- Closes the rear of a brushless motor; holds its bearing, Hall board and encoder.
- Datum: shaft axis and rear face, z = 0; y up.
- Stator: 57 mm across, starts at z = 24. Its 53.96 mm end packet enters 2 mm and must be concentric with the bearing; the air gap is 0.5 mm.
- Bearing 8 x 22 x 7 at z = 5.1 to 12.1, with a 1 mm wave washer behind it.
- Four M3 tie screws, radius 24, at 30, 150, 210 and 330 degrees; heads sunk.
- Hall board: 43 mm across, back at z = 12.6, M2.5 screws at x = ±17.5. Leads at radius 13.7 stick out 0.3 mm behind it.
- Encoder: 10.9 mm spigot, 1.5 long; M2.5 screws at (±9.53, 0) and (±10.45, 15.75).
- Two grommets for 8 mm holes, z = 9.3, 16 degrees either side of the top.
- Load: rotor weight and light preload.
- 2,000 a year.

The inside is all bosses at different heights, which casting gives almost free and milling would dig from solid. At 2,000 a year a die in A380 pays, and only faces, fits and holes are machined.

The shell has a 3 mm floor and a wall of about 2.6 mm at the grommets. The inner wall leans about 2 degrees and the bosses 3, with 0.8 mm fillets round the floor and at the foot of the bearing boss.

Concentricity comes from the lathe: the 54 mm register and the 22 mm bearing seat are turned from the same side. The register is 2.2 mm deep, so the bell lands on the stator's full rim and not on the end packet.

The bearing boss grows two lugs to z = 12.6 for the Hall board. Inside 14.8 mm radius it is turned back by 1 mm, clear of the soldered leads. An 11 mm hole lets the shaft out and centres the encoder's spigot. The tie screws' heads sink 3.2 mm into the rear face.

The model, in CadQuery:

```python
"""Rear bell."""

import math
import cadquery as cq

LEAD_IN = 0.5
EDGE = 0.3
PITCH = {2.5: 0.45, 3: 0.5, 4: 0.7, 5: 0.8, 6: 1, 8: 1.25}
CLEARANCE = {2.5: 2.9, 3: 3.4, 4: 4.5, 5: 5.5}
MOTOR_D = 57
MOTOR_L = 73.6
FRONT_BELL_L = 13.6
SHEET = 0.5
SHEETS = 72  # at nominal gauge: the stack is made up by height, to 36 +-0.25, with sheets more or fewer
REAR_BELL_L = MOTOR_L - FRONT_BELL_L - SHEETS * SHEET
REGISTER_D, REGISTER_L = 54, 2.2
BELL_ROOM_D, BELL_FLOOR_D, BELL_FLOOR, BELL_DRAFT, BELL_FILLET = 53, 51.4, 3, 3, 0.8
BEARING_BOSS_D = 26.4
REAR_BOSS_H, REAR_SEAT_H, REAR_TIE_H, HALL_LUG_H, HALL_LUG_W = 11.6, 4.1, 6, 12.6, 5.5
REAR_TIE_BOSS_D = 9
REAR_MOUTH_D = 11
TIE_R = 24
TIE_HOLES = [(TIE_R * math.cos(math.radians(a)), TIE_R * math.sin(math.radians(a))) for a in (30, 150, 210, 330)]
TIE_SINK_D = 6
TIE_SINK_L = 3.2
GROMMET_Z = -64.3
GROMMET_ANGLE = 16
GROMMET_HOLE_D = 8
MOTOR_BEARING = dict(bore=8, d=22, width=7, land=12.5)  # 608-2RS
HALL_HOLES = [(17.5, 0), (-17.5, 0)]
HALL_THREAD_L, LEAD_RELIEF_R = 5.5, 14.8  # the bearing boss is turned back under the sensors' leads
ENCODER_HOLES = [(19.05 / 2, 0), (-19.05 / 2, 0)]  # M2.5 on the 19.05 circle of kit encoders
READER_HOLES = [(10.45, 15.75), (-10.45, 15.75)]


def section(points):
    """Half section of a round piece, as (radius, z)."""
    return cq.Workplane("XZ").polyline(points).close()


def drill_depth(d, thread):
    return thread + 2 * PITCH[d]


def tapped_hole(d, thread):
    """A blind thread going down from z = 0, with its tap drill's run-out and point."""
    core, depth = (d - PITCH[d]) / 2, drill_depth(d, thread)
    return section([(0, 0), (d / 2, 0), (d / 2, -thread), (core, -thread), (core, -depth),
                    (0, -depth - core * math.tan(math.radians(31)))]).revolve()


def bell_wall(length, z):
    """The radius of a bell's drafted inner wall."""
    return (BELL_FLOOR_D + (BELL_ROOM_D - BELL_FLOOR_D) * (z - BELL_FLOOR) / (length - BELL_FLOOR)) / 2


def bell_room(length, tie_boss_d, tie_h):
    """The hollow of a die-cast bell, less its tie bosses; the outer face is z = 0."""
    room = (
        section([(0, BELL_FLOOR), (BELL_FLOOR_D / 2, BELL_FLOOR), (bell_wall(length, length + 1), length + 1), (0, length + 1)])
        .revolve()
        .rotate((0, 0, 0), (0, 0, 1), -90)
        .faces("<Z").edges().fillet(BELL_FILLET)
    )
    for x, y in TIE_HOLES:
        tie_boss = (
            cq.Workplane("XY", origin=(0, 0, tie_h))
            .center(1.2 * x, 1.2 * y)
            .slot2D(0.4 * TIE_R + tie_boss_d, tie_boss_d, math.degrees(math.atan2(y, x)))
            .extrude(-tie_h, taper=-BELL_DRAFT)
        )
        room = room.cut(tie_boss)
    return room


def bell_boss(outline, height):
    """A drafted boss on a bell's floor, with a fillet at its foot; the outline lies at the boss's top."""
    boss = outline.extrude(1 - height, taper=-BELL_DRAFT)
    foot = cq.selectors.BoxSelector(
        (-MOTOR_D / 2, -MOTOR_D / 2, BELL_FLOOR - 0.1), (MOTOR_D / 2, MOTOR_D / 2, BELL_FLOOR + 0.1), boundingbox=True
    )
    return cq.Workplane("XY").circle(MOTOR_D).extrude(BELL_FLOOR).union(boss).edges(foot).fillet(BELL_FILLET)


def rear_bell_room():
    r, w, lug_x, corner = BEARING_BOSS_D / 2, HALL_LUG_W / 2, HALL_HOLES[0][0], 2
    # the corner fillets run from (x, y) on the round boss to (fx, w) on the lug's side
    fx = math.sqrt((r + corner) ** 2 - (w + corner) ** 2)
    x, y = fx * r / (r + corner), (w + corner) * r / (r + corner)
    boss = (
        cq.Workplane("XY", origin=(0, 0, HALL_LUG_H))
        .moveTo(x, y)
        .threePointArc((0, r), (-x, y))
        .tangentArcPoint((-fx, w), relative=False)
        .lineTo(-lug_x, w)
        .threePointArc((-lug_x - w, 0), (-lug_x, -w))
        .lineTo(-fx, -w)
        .tangentArcPoint((-x, -y), relative=False)
        .threePointArc((0, -r), (x, -y))
        .tangentArcPoint((fx, -w), relative=False)
        .lineTo(lug_x, -w)
        .threePointArc((lug_x + w, 0), (lug_x, w))
        .lineTo(fx, w)
        .tangentArcPoint((x, y), relative=False)
        .close()
    )
    return bell_room(REAR_BELL_L, REAR_TIE_BOSS_D, REAR_TIE_H).cut(bell_boss(boss, HALL_LUG_H))


def register(length):
    r = REGISTER_D / 2
    return [(r + EDGE, length), (r, length - EDGE), (r, length - REGISTER_L)]


def bearing_seat(top, floor, mouth_d):
    r = MOTOR_BEARING["d"] / 2
    return [(r + LEAD_IN, top), (r, top - LEAD_IN), (r, floor), (mouth_d / 2, floor)]


part = section([(0, 0), (MOTOR_D / 2 - LEAD_IN, 0), (MOTOR_D / 2, LEAD_IN), (MOTOR_D / 2, REAR_BELL_L),
                *register(REAR_BELL_L), (0, REAR_BELL_L - REGISTER_L)]).revolve()
part = part.cut(rear_bell_room())
part = part.cut(
    section([(0, HALL_LUG_H), (LEAD_RELIEF_R, HALL_LUG_H), (LEAD_RELIEF_R, REAR_BOSS_H),
             *bearing_seat(REAR_BOSS_H, REAR_SEAT_H, REAR_MOUTH_D),
             (REAR_MOUTH_D / 2, EDGE), (REAR_MOUTH_D / 2 + EDGE, 0), (0, 0)]).revolve()
)
part = (
    part.faces("<Z").workplane(origin=(0, 0, 0))
    .pushPoints(TIE_HOLES)
    .cboreHole(CLEARANCE[3], TIE_SINK_D, TIE_SINK_L, REAR_BELL_L)
)
part = part.cut(cq.Workplane("XY").pushPoints(ENCODER_HOLES + READER_HOLES).circle(2.5 / 2).extrude(REAR_BELL_L))
for x, y in HALL_HOLES:
    part = part.cut(tapped_hole(2.5, HALL_THREAD_L).translate((x, y, HALL_LUG_H)))
grommet_hole = (
    cq.Workplane("XZ", origin=(0, MOTOR_D / 2 + 1, GROMMET_Z + MOTOR_L))
    .circle(GROMMET_HOLE_D / 2)
    .extrude(5 + 1)
)
for side in (1, -1):
    part = part.cut(grommet_hole.rotate((0, 0, 0), (0, 0, 1), side * GROMMET_ANGLE))

result = part
```
